- Each year 240 are needed, four to a robot that weighs 891 kg with its pedestal, and about 82 kg more when it is rolled with its four outriggers on.
- Job: joins a bought swivel castor to the frame above it.
- Datum: the castor's swivel axis, at the frame's underside.
- Below: castor top plate 110 × 140 × 6, with four 11 mm holes on 80 × 105. The castor is 140 high, and its wheel trails by 45 mm in any direction.
- Above: a steel box beam, 60 wide with 5 mm walls, runs in along the diagonal and ends 8 mm short of the axis. A 20 mm end plate, 125 wide, closes it. Beyond that there is no support: an outrigger's flange is bolted to the end plate's outer face, but its lower edge stays 2 mm above the pad.
- When the robot stands on its feet, the frame's underside is 162 above the floor, and the wheels must clear the floor by 5 mm.
- Load: 4.8 kN, when two castors carry everything, outriggers included.

The castor needs threads that the 5 mm wall of a beam can't give, so the pad has to be thick enough to hold them itself. It is 15 mm S235 plate, laser-cut to the castor's 110 × 140 outline with 10 mm corners. Four M10 holes on 80 × 105 are drilled and tapped before the pad is welded to beam and end plate. The fillets run along the beam's sides and the end plate's inner face only, and stop 10 mm short of the holes: on the outer face they would hold off the outrigger's flange, and at the end plate's two ends they would run into a thread.

An M10 × 20 screw through the castor's 6 mm plate engages 14 mm and ends inside the pad, short of the beam. The wheels then clear the floor by 162 − 15 − 140 = 7 mm.

The worst bending comes when the wheel trails outward, 33 mm past the end plate: 4,770 × 33 = 157 N m. Across the diagonal, less one hole, that gives about 30 MPa. The threads are masked when the frame is painted.

CAD program (build123d, mm):

```python
"""Castor pad. z = 0 is its lower face, on the castor; the frame's underside is at z = 15."""

from build123d import *

def corners(x, y, centre=(0, 0)):
    return [(centre[0] + i * x, centre[1] + j * y) for i, j in ((1, 1), (-1, 1), (-1, -1), (1, -1))]


CENTRE = [(0, 0)]
CASTOR_HOLES = corners(40, 52.5)
CASTOR_PLATE = (110, 140, 6)
CASTOR_PAD = 15
CUT = Mode.SUBTRACT


def outline(points):
    """A polygon; a third number rounds that corner."""
    with BuildSketch(mode=Mode.PRIVATE) as sketch:
        Polygon(*[p[:2] for p in points], align=None)
        for x, y, *radius in points:
            if radius:
                fillet(sketch.vertices().sort_by_distance((x, y, 0))[0], radius[0])
    return sketch.sketch


def rectangle(w, h, r=0, at=(0, 0)):
    return outline([(*p, r) if r else p for p in corners(w / 2, h / 2, at)])


def prism(sketch, z0, z1, plane=Plane.XY, mode=Mode.ADD, taper=0):
    face = sketch.face() if sketch.face().normal_at().Z * (z1 - z0) > 0 else -sketch.face()
    extrude(plane.offset(z0).location * face, amount=abs(z1 - z0), taper=taper, mode=mode)


def rounds(d, z0, z1, spots=CENTRE, plane=Plane.XY, mode=Mode.ADD):
    with Locations(*[plane.location * Pos(x, y, (z0 + z1) / 2) for x, y in spots]):
        Cylinder(d / 2, abs(z1 - z0), mode=mode)


sketch = rectangle(*CASTOR_PLATE[:2], 10)
thickness = CASTOR_PAD
through = [(CASTOR_HOLES, 10)]

with BuildPart() as plate:
    prism(sketch, 0, thickness)
    for spots, d in through:
        rounds(d, 0, thickness, spots, mode=CUT)

result = plate.part
```
